Operators change spray tips in the field with wet gloves. I need the cap that holds a tip on the nozzle valve's stem and aims its fan. Datum: the stem's end, z up.

- Stem: 17 mm outside, with two 3.6 mm bayonet pins opposite each other at z = 8.2, reaching 11.2 mm from the axis.
- Tip: 15 mm flange whose lower face sits at z = -4. Below it the body is 12 mm long and 8 mm across its flats, and ends at z = -11.
- Gasket between stem and flange: 17.5 x 10 x 3 mm, squeezed 0.35 mm.
- The fan runs parallel to the flats and must lie square to the line of the pins.

Line pressure reaches 4.5 bar; over the full stem that is about 100 N. The cap meets pesticide, fertiliser and sunlight, and must not shake loose. We use 16,000 a year.

Acetal slides well on the pins and takes spray chemicals, and a moulded cap can carry its locking slots ready made. The grade must be UV-stabilised, since plain acetal chalks and cracks in sunlight. Each slot is shaped by a slide in the mould.

The bore is 17.2 mm at its floor, so it grips the gasket's rim, and gasket and tip stay in the cap when it comes off the stem. The tip's 15 mm flange can't pass the gasket's 10 mm hole: to change a tip, it must be pushed up out of the cap, which brings the gasket out too, and the gasket pressed back in over the new tip. Wet gloves can't do that: the tip stands only 5 mm out under the floor, so a finger lifts it 5 mm in a bore 19.5 mm deep, where the gasket is still gripped, and a blunt wooden peg must push it the rest of the way. So each spare tip must be carried in a cap of its own, fitted beforehand with its gasket, and in the field the operator changes the whole cap. These spare caps come on top of the 16,000. The 2 mm floor has a 12.2 x 8.2 mm opening that takes the tip's flats. Since the slots stand square to that opening, the fan's direction is right whenever the cap is shut.

Each slot opens at the top, then ramps at under 10 degrees and ends behind a 0.1 mm hump. The squeezed gasket pushes the cap down and keeps the pin behind the hump.

Six bars across the base give twelve grip ribs for gloves. One bar is longer and taller than the others.

CAD program (CadQuery, mm):

```python
"""Nozzle cap. A bayonet cap for flat-fan tips with the usual 15 mm flange; its slot takes their flats and sets the fan's direction."""

from math import radians, tan
import cadquery as cq

TIP_FLATS = 8
TIP_SEAT = -4

BAYONET = [(-2, 6), (8.4, 6), (8.4, 16.5), (3.2, 16.5), (3.2, 10.3), (0.9, 9.9), (0.2, 10), (-2, 10)]    # ramps under 10 degrees; the gasket holds the pin behind the hump

cap = (
    cq.Workplane("XZ")
    .polyline([(0, -6), (13, -6), (12.8, 3), (11.5, 6), (11.3, 15.5), (0, 15.5)])
    .close()
    .revolve(360, (0, 0, 0), (0, 1, 0))
)

for angle in range(0, 180, 30):
    profile = cq.Sketch().rect(31 if angle else 33, 3).vertices().fillet(1)
    rib = (
        cq.Workplane("XY", origin=(0, 0, -6))
        .placeSketch(profile)
        .extrude(10.5 if angle else 18, taper=2)
        .rotate((0, 0, 0), (0, 0, 1), angle)
    )
    cap = cap.union(rib)

depth = 15.5 - TIP_SEAT
bore = cq.Solid.makeCone(17.2 / 2, 17.2 / 2 + depth * tan(radians(0.6)), depth, cq.Vector(0, 0, TIP_SEAT))
cap = cap.cut(cq.Workplane(obj=bore))

slot = (
    cq.Workplane("XY", origin=(0, 0, -6))
    .rect(12.2, TIP_FLATS + 0.2)
    .extrude(TIP_SEAT + 6)
    .edges("|Z")
    .fillet(3.1)
)
cap = cap.cut(slot)

bayonet = cq.Workplane("XZ").workplane(offset=1).polyline(BAYONET).close().extrude(13)
for angle in (0, 180):
    cap = cap.cut(bayonet.rotate((0, 0, 0), (0, 0, 1), angle))

result = cap
```
